- Holds the gears, motor and electrics of a valve actuator. Datum: centre of the mounting face, z up; positions are (y, z) along x.
- Valve: four M8 on 70 mm, recess 55 x 3.
- Output bush Ø34, flange seat z 32.5. Ring gear: spigot Ø78.9, 5 long, under a rim Ø89 at z 51.
- Motor Ø80 x 105 at (-95, 61), its plate at x 65.
- Motor worm (-36, 75): bearing Ø28, x 53 to 65; bush Ø14 at x -48.
- Hand worm (54, 58): bush Ø16 at x -21; sleeve M32 x 1.5.
- Side cover at x 100. Top cover at z 121, centred on x 12: O-ring 162 x 2.5, M6 at ±66.
- Left side: M20 glands (±17.5, 87), M8 stop screws (±34.5, 40).
- Electrics deck at z 93.
- Loads: 125 N m; worm thrusts 1.2 and 2.2 kN.
- IP67; 3,000 a year.

So many rooms and bosses in one sealed shell suit die casting, and 3,000 a year pays for the tool. A380 fills walls near 4 mm.

- The rooms open only up, down and sideways. One core from the right forms the gear box, motor barrel and both worm tunnels.
- Machined faces carry 0.5 mm of stock. Bearing, bush and sleeve seats are bored from the right, so each worm's seats lie in line.
- The ring gear turns in a plain Ø79 bore. The hand worm pushes it sideways with about 2.4 kN, or 2,400 / (79 × 5) = 6 N/mm², which greased aluminium can bear at hand speed.
- The top joint is a square with bowed sides, round a circular O-ring groove 1.9 mm deep. That squeezes the 2.5 mm cord by 24 %.
- The M6 holes lie outside that groove and are blind, so they open no way in.

The part in build123d (millimetres):

```python
"""Housing."""

from functools import cache
from math import cos, radians, sin, tan
from build123d import *

STOCK = 0.5
PITCH = {2.5: 0.45, 3: 0.5, 4: 0.7, 5: 0.8, 6: 1, 8: 1.25, 20: 1.5, 32: 1.5}
X, Y, Z = Vector(1, 0, 0), Vector(0, 1, 0), Vector(0, 0, 1)


def polar(r, angle, centre=(0, 0)):
    return centre[0] + r * cos(radians(angle)), centre[1] + r * sin(radians(angle))


F07 = [polar(35, a) for a in range(45, 360, 90)]
RECESS_D = 55
RECESS = 3
TUB_X, TUB_R, TUB_IN_R, TUB_Z, FLANGE_Z, JOINT_Z = 12, 82, 78, 57.5, 109, 121
FLANGE_HALF, FLANGE_BOW, CORNER = 86.5, 175, 66
COVER_SCREWS = [(x, y) for x in (-CORNER, CORNER) for y in (-CORNER, CORNER)]
COVER_SEAL_R, COVER_GROOVE = 82.25, (3.4, 1.9)
COVER_THREAD = (9.5, 11.1)  # tapped and drilled depth; blind, as these holes lie outside the seal
DRAIN_W, DRAIN_Y = 3, 48
MOTOR_AT, BARREL_R, BARREL_X = (-95, 61), 49, -68  # (y, z), as for all that lies along x
PAD_Y = -145.5
PAD_X = -61
PAD_DRAFT = 0.6
BOX_TOP = 115
BOX_LEAN = Vector(-1, 0.025, 0.01)
BOX_X = 60
FLOOR_X = 65
BAND_X = 92
JOINT_X = 100
SIDE_SCREWS = [(-139, 104.5), (-139, 17.5), (-53, 12.3), (-8.4, 55), (-9.2, 97.6), (-68, 108.2)]
SIDE_DOWELS = [(-116, 109.7), (-31, 32.5)]
GLAND_X, GLANDS = -80, [(-17.5, 87), (17.5, 87)]  # M20 x 1.5
SLEEVE_X0 = 86
WORM_AT = (-36, 75)
HAND_AT = (54, 58)
CARRIER_Z0 = 34.5
OUTPUT_D = 30
STOP_BOSS_X = -42
STOPS = [(-34.5, 40), (34.5, 40)]
RING_Z0 = 51
SPIGOT_D = 79
CHAMBER_R = 46
BEARING_D, BEARING_W, WORM_BUSH_D, WORM_BUSH_L, WORM_BUSH_X = 28, 12, 14, 10, -48  # the bearing takes the thrust both ways, the bush none
BEARING_X = FLOOR_X - BEARING_W
DOWEL_HOLE = 3.99
HAND_BUSH_X = -21
HAND_BUSH_D = 16
SEAL_SLOPE = 20
SLEEVE_LEAD_IN = 1.2
SLEEVE_SEAL_D = 32.5
PLATE_SCREWS = [(-137, 88), (-137, 34), (-52, 87), (-19.5, 64)]
PLATE_DOWELS = [(-46, 60.3), (-26, 60.3)]
DECK_Z = 93
DECK_SCREWS = [polar(52, a) for a in (30, 130, 270)]
LEAD_HOLE = (-21, -64)
LEAD_BOSS_D, LEAD_BOSS_Z0, LEAD_BOSS_Z1 = 12.5, 88, 102  # a flat boss on the motor barrel, where the hole for the leads starts
EARTH_AT = (-21, -49)
DECK_POSTS = DECK_SCREWS + [EARTH_AT]  # the earth screw passes through the deck into the housing
TUB_AXIS = Axis((TUB_X, 0, 0), Z)


def along_x(at):
    return Axis((0, *at), X)


def outline(*points):
    """A face through (u, v) points; a third number rounds that corner."""
    with BuildSketch() as sketch:
        turning = sum(a[0] * b[1] - b[0] * a[1] for a, b in zip(points, points[1:] + points[:1]))
        Polygon(*[p[:2] for p in points][::1 if turning > 0 else -1], align=None)
        for u, v, r in (p for p in points if len(p) == 3):
            fillet(sketch.vertices().sort_by_distance((u, v, 0))[0], r)
    return sketch.sketch


def turn(profile, axis=Axis.Z, mode=Mode.ADD):
    """Revolves (radius, height) points about the axis."""
    across = Y if axis.direction == X else X
    with BuildSketch(Plane(axis.position, across, across.cross(axis.direction))) as section:
        add(outline(*profile))
    return revolve(section.sketch, axis, mode=mode)


def prism(face, plane, amount, taper=0, mode=Mode.ADD):
    """Extrudes the face from the plane; its walls lean in by the taper."""
    solids = extrude(plane * face, amount, mode=Mode.PRIVATE).solids()
    is_wall = lambda f: abs(f.normal_at().dot(plane.z_dir)) < 0.5
    return add([s.draft(s.faces().filter_by(is_wall), plane, taper * amount / abs(amount)) if taper else s for s in solids], mode=mode).solids()[0]


def drill(places, way, d, depth, mode=Mode.SUBTRACT):
    with Locations(*[Plane(p, z_dir=way) for p in places]):
        Cylinder(d / 2, depth, align=(Align.CENTER, Align.CENTER, Align.MIN), mode=mode)


def tap(places, way, m, depth, drilled=None):
    """A thread, with its core hole two pitches deeper unless said."""
    drill(places, way, m, depth)
    drill(places, way, m - PITCH[m], drilled or depth + 2 * PITCH[m])


def block(x, y, z, mode=Mode.ADD):
    with Locations((sum(x) / 2, sum(y) / 2, sum(z) / 2)):
        Box(x[1] - x[0], y[1] - y[0], z[1] - z[0], mode=mode)


def flange_outline(inset=0):
    """The top joint: a square with bowed sides."""
    with BuildSketch() as flange:
        Rectangle(4 * CORNER, 4 * CORNER)
        for a in range(0, 360, 90):
            with Locations(Location(polar(FLANGE_BOW - FLANGE_HALF, a), a)):
                Circle(FLANGE_BOW - inset, mode=Mode.INTERSECT)
        fillet(flange.vertices(), 7 - inset)
    return flange.sketch


def box_outline(inset=0):
    """The spur gear box, seen along x; its front steps in behind the joint's band."""
    front, low, high = -149 + inset, 7 + inset, BOX_TOP - inset
    return outline((front, 20, 2), (-136, low, 2), (-50, low, 4), (-3, 52, 4), (-4, 101, 4), (-20, 109, 4), (-84, high, 4), (-136, high, 2), (front, 102, 2))


def box_opening(wall, lobe, lobes=SIDE_SCREWS + SIDE_DOWELS):
    with BuildSketch() as opening:
        add(box_outline())
        offset(amount=-wall)
        with Locations(*lobes):
            Circle(lobe, mode=Mode.SUBTRACT)
        fillet(opening.vertices(), 1)
    return opening.sketch


def corner_pockets(bosses=False, width=4 * CORNER):
    """Cored out of the top joint's corners, outside the seal"""
    with BuildSketch() as pockets:
        for a in (45, 135):
            Rectangle(4 * CORNER, width, a)
        add(flange_outline(2), mode=Mode.INTERSECT)
        Circle(COVER_SEAL_R + 2.7, mode=Mode.SUBTRACT)
        if bosses:
            with Locations(*COVER_SCREWS):
                Circle(5.8, mode=Mode.SUBTRACT)
        fillet(pockets.vertices().filter_by(lambda v: bosses or Vector(v).length < 96), 1)
        if bosses:  # these face up, and drain to the sides
            with GridLocations(2 * TUB_IN_R, 2 * DRAIN_Y, 2, 2):
                Rectangle(8, DRAIN_W)
    return pockets.sketch


@cache
def side_core():
    """The rooms that open to the right: gear box, motor barrel and both worm tunnels."""
    mouth, bush = JOINT_X + STOCK, WORM_BUSH_X + WORM_BUSH_L
    with BuildPart() as core:
        prism(box_opening(4.5, 3.8), Plane.YZ.offset(mouth), FLOOR_X - JOINT_X, 1)
        turn([(0, BARREL_X + 4), (BARREL_R - 5.2, BARREL_X + 4, 5), (BARREL_R - 4, FLOOR_X + 1), (0, FLOOR_X + 1)], along_x(MOTOR_AT))
        turn([(0, 28), (2.5, 28), (7, FLOOR_X + 1), (0, FLOOR_X + 1)], along_x((-74.5, 99.5)))  # thins the saddle
        turn([(0, WORM_BUSH_X - 3.5), (6.3, WORM_BUSH_X - 3.5, 1), (6.5, bush), (11.7, bush), (12.7, FLOOR_X + 1), (0, FLOOR_X + 1)], along_x(WORM_AT))
        turn([(0, -33), (7, -33), (7.3, HAND_BUSH_X + STOCK), (13.1, HAND_BUSH_X + STOCK), (14.2, mouth), (0, mouth)], along_x(HAND_AT))
        for p in PLATE_SCREWS:
            turn([(0, FLOOR_X - 10), (1.4, FLOOR_X - 10), (1.9, FLOOR_X + 1), (0, FLOOR_X + 1)], along_x(p))
    return core.part


def left_cores():
    with BuildPart() as cores:
        for p in GLANDS:
            turn([(0, GLAND_X - 1), (8.8, GLAND_X - 1), (8.3, -58), (0, -58)], along_x(p))
        with BuildSketch(Plane((GLAND_X, WORM_AT[0], 62.5), Y, X)):  # thins the foot of the worm's boss
            SlotOverall(20, 6)
        extrude(amount=39, taper=1)
    return cores.solids()


@cache
def housing_casting():
    mouth, deck, sole, (my, mz) = JOINT_X + STOCK, DECK_Z + STOCK, TUB_Z + 0.5, MOTOR_AT
    with BuildPart() as box:
        for inset, x in ((0, BAND_X), (1, BOX_X - 1)):
            extrude(Plane.YZ.offset(mouth) * box_outline(inset), mouth - x, BOX_LEAN.normalized())
        prism(outline((0, 0), (BOX_X + 1, 0), (BOX_X, TUB_Z), (BOX_X + 1, JOINT_Z), (0, JOINT_Z)), Plane.XZ, 160, mode=Mode.SUBTRACT)
    with BuildPart() as housing:
        prism(Pos(TUB_X, 0) * flange_outline(), Plane.XY.offset(FLANGE_Z), JOINT_Z + STOCK - FLANGE_Z, 1)
        prism(Pos(TUB_X, 0) * flange_outline(), Plane.XY.offset(FLANGE_Z), -2, 30)
        turn([(TUB_R - 5, FLANGE_Z - 2), (105, FLANGE_Z - 0.5), (105, FLANGE_Z - 3), (TUB_R - 5, FLANGE_Z - 3)], TUB_AXIS, Mode.SUBTRACT)
        with BuildSketch(Plane.XY.offset(DECK_Z)):  # saddle on the barrel
            add(Pos(TUB_X, 0) * flange_outline())
            add(outline((-20, -72), (-20, -76), (-50, -77), (-50, -90), (BOX_X + 2, -90), (BOX_X + 2, -55)), mode=Mode.INTERSECT)
        extrude(amount=FLANGE_Z - DECK_Z)
        turn([(0, TUB_Z - 3), (TUB_R, TUB_Z, 5), (TUB_R + 0.5, FLANGE_Z), (0, FLANGE_Z)], TUB_AXIS)
        turn([(0, sole - 0.5), (TUB_IN_R - 1, sole + 2.5, 2), (TUB_IN_R + 0.8, JOINT_Z + 1), (0, JOINT_Z + 1)], TUB_AXIS, Mode.SUBTRACT)
        add(box.part)
        turn([(0, BARREL_X), (BARREL_R - 1.2, BARREL_X, 8), (BARREL_R, BOX_X + 2), (0, BOX_X + 2)], along_x(MOTOR_AT))
        pad = prism(outline((PAD_Y, mz - 20.5), (my - 30, mz - 20.5), (my - 30, mz + 20.5), (PAD_Y, mz + 20.5)), Plane.YZ.offset(BOX_X + 2), PAD_X - BOX_X - 2, PAD_DRAFT, Mode.PRIVATE)
        add(pad.fillet(4, pad.edges().group_by(Axis.X)[0].filter_by(Axis.Y)))
        for p, x in zip(PLATE_SCREWS, (47, 47, 51.5, 51.5)):
            turn([(0, x), (5, x, 1.5), (5.3, BOX_X + 2), (0, BOX_X + 2)], along_x(p))
        prism(outline((51, -22), (BOX_X + 2, -22), (BOX_X + 2, -13.8), (51, -13.8, 1.5)), Plane.XY.offset(sole), 11.5, 2)  # foot of the last boss
        turn([(0, -STOCK), (43, -STOCK), (43.8, 42, 3), (CHAMBER_R + 4, 48, 3), (CHAMBER_R + 4.5, mz), (CHAMBER_R + 3.8, deck), (0, deck)])
        with BuildPart():  # motor worm's tunnel; its end is slim, to let the front cable by
            turn([(0, -60), (13, -60), (13.3, -43), (15.4, -42), (16.5, BOX_X + 2), (0, BOX_X + 2)], along_x(WORM_AT))
            block((-60, BOX_X + 2), (-50, -15), (sole, WORM_AT[1]))
            prism(outline((-60, -55), (FLOOR_X, -55), (FLOOR_X, -19.3), (-42.5, -20.4), (-43.5, -22.3), (-55, -22.5), (-55, -33), (-60, -33)),
                  Plane.XY.offset(sole), DECK_Z - sole, 1, Mode.INTERSECT)
            prism(outline((-70, -40), (-50, -40), (-50, -23), (-70, -23)), Plane.XY.offset(sole), 10.5, 1)
            drill([(TUB_X, 0, 0)], Z, 2 * TUB_IN_R + 1, JOINT_Z, Mode.INTERSECT)
        turn([(0, -39), (11.5, -38.5, 3), (12, -25, 1.5), (17.7, -24.5, 3), (19.5, 50), (19, mouth), (0, mouth)], along_x(HAND_AT))
        for p in DECK_POSTS:
            turn([(0, sole), (4.7, sole), (4.2, deck), (0, deck)], Axis((*p, 0), Z))
        turn([(0, LEAD_BOSS_Z0), (LEAD_BOSS_D / 2 + 0.4, LEAD_BOSS_Z0), (LEAD_BOSS_D / 2, LEAD_BOSS_Z1), (0, LEAD_BOSS_Z1)], Axis((*LEAD_HOLE, 0), Z))
        for p in STOPS:
            turn([(0, STOP_BOSS_X - STOCK), (7.5, STOP_BOSS_X - STOCK), (8, -8), (0, -8)], along_x(p))
        with BuildPart():  # cable entries
            for p in GLANDS:
                turn([(0, GLAND_X - STOCK), (15, GLAND_X - STOCK), (15.5, -56), (0, -56)], along_x(p))
            drill([(TUB_X, 0, 0)], Z, 2 * TUB_IN_R + 2, JOINT_Z)
        add(left_cores(), mode=Mode.SUBTRACT)
        with BuildPart(mode=Mode.SUBTRACT):  # gear chamber, round the output's boss and the F07 bosses
            boss = CARRIER_Z0 - 2 + STOCK
            turn([(0, boss), (21.5, boss), (22.3, 6.5, 1.5), (38.4, 6.5, 1.5), (39.1, RING_Z0 + STOCK), (CHAMBER_R - 0.7, RING_Z0 + STOCK), (CHAMBER_R, deck + 1), (0, deck + 1)])
            with BuildSketch():
                with PolarLocations(31, 4, 45):
                    Rectangle(30, 5)
            extrude(amount=20, taper=2, mode=Mode.SUBTRACT)
            for p in F07:
                turn([(0, 0), (8, 0), (7.2, 24, 1.5), (0, 24)], Axis((*p, 0), Z), Mode.SUBTRACT)
        turn([(0, -1), (26.9, -1), (26.7, RECESS - STOCK), (14.5, RECESS - STOCK), (14.6, 5.5), (15.8, 5.5), (16.6, CARRIER_Z0), (0, CARRIER_Z0)], mode=Mode.SUBTRACT)
        for p in F07:
            turn([(0, -1), (3, -1), (2.6, 18), (0, 18)], Axis((*p, 0), Z), Mode.SUBTRACT)
        for p in STOPS:
            turn([(0, STOP_BOSS_X - 1), (3, STOP_BOSS_X - 1), (2.6, -26), (0, -26)], along_x(p), Mode.SUBTRACT)
        prism(corner_pockets(True), Plane((TUB_X, 0, JOINT_Z + STOCK), z_dir=-Z), 9.5, 2, Mode.SUBTRACT)
        for x, y in COVER_SCREWS:
            turn([(0, FLANGE_Z + 1), (1.8, FLANGE_Z + 1), (2.3, JOINT_Z + 1), (0, JOINT_Z + 1)], Axis((TUB_X + x, y, 0), Z), Mode.SUBTRACT)
        add(side_core(), mode=Mode.SUBTRACT)
    return housing.part


OUTPUT_BORES = [(44, CARRIER_Z0 - 2), (34, 5), (OUTPUT_D + 0.4, 0), (SPIGOT_D, CARRIER_Z0 - 2), (2 * CHAMBER_R - 2, RING_Z0)]  # diameter, floor
WORM_BORES = [(BEARING_D, BEARING_X), (WORM_BUSH_D, WORM_BUSH_X - 1)]
HAND_BORES = [(SLEEVE_SEAL_D, JOINT_X - 3), (30.5, SLEEVE_X0 - 6), (32, SLEEVE_X0 - 3), (29, HAND_BUSH_X), (HAND_BUSH_D, -34)]


def plate_outline(more=0):
    with BuildSketch() as plate:
        add(outline((-142.5, 28.5, 5.5), (-62, 28.5, 6), (-12, 62, 5.5), (-21, 93.5, 6), (-142.5, 93.5, 5.5)))
        if more:
            offset(amount=more)
    return plate.sketch


with BuildPart() as housing:
    add(housing_casting())
    block((GLAND_X, JOINT_X), (-160, 100), (0, JOINT_Z), Mode.INTERSECT)
    drill([(0, 0, 0)], Z, RECESS_D, RECESS)
    tap([(*p, 0) for p in F07], Z, 8, 16)
    for d, z in OUTPUT_BORES:
        drill([(0, 0, z)], Z, d, RING_Z0 + 2 - z)
    drill([(0, 0, DECK_Z)], Z, 2 * CHAMBER_R + 9, 1)
    drill([(*p, DECK_Z) for p in DECK_POSTS], Z, 10.5, 1)
    tap([(*p, DECK_Z) for p in DECK_POSTS], -Z, 4, 10.5)
    tap([(TUB_X + x, y, JOINT_Z) for x, y in COVER_SCREWS], -Z, 6, *COVER_THREAD)
    drill([(*LEAD_HOLE, JOINT_Z)], -Z, 8, 36)
    with BuildSketch(Plane((TUB_X, 0, JOINT_Z))):
        Circle(COVER_SEAL_R + COVER_GROOVE[0] / 2)
        Circle(COVER_SEAL_R - COVER_GROOVE[0] / 2, mode=Mode.SUBTRACT)
    extrude(amount=-COVER_GROOVE[1], mode=Mode.SUBTRACT)
    prism(plate_outline(0.5), Plane.YZ.offset(FLOOR_X), 1, mode=Mode.SUBTRACT)
    for at, bores, mouth in ((WORM_AT, WORM_BORES, FLOOR_X + 1), (HAND_AT, HAND_BORES, JOINT_X)):
        for d, x in bores:
            drill([(x, *at)], X, d, mouth - x)
    r, x = SLEEVE_SEAL_D / 2, JOINT_X - SLEEVE_LEAD_IN
    turn([(0, x), (r, x), (r + SLEEVE_LEAD_IN * tan(radians(SEAL_SLOPE)), JOINT_X), (0, JOINT_X)], along_x(HAND_AT), Mode.SUBTRACT)
    tap([(FLOOR_X, *p) for p in PLATE_SCREWS], -X, 5, 9.5)
    tap([(JOINT_X, *p) for p in SIDE_SCREWS], -X, 4, 12.5)
    drill([(JOINT_X, *p) for p in SIDE_DOWELS] + [(FLOOR_X, *p) for p in PLATE_DOWELS], -X, DOWEL_HOLE, 7)
    drill([(GLAND_X, *p) for p in GLANDS], X, 18.5, 22)
    drill([(GLAND_X, *p) for p in GLANDS], X, 20, 12)
    drill([(STOP_BOSS_X, *p) for p in STOPS], -X, 16, 1)
    tap([(STOP_BOSS_X, *p) for p in STOPS], X, 8, 34)

result = housing.part
```
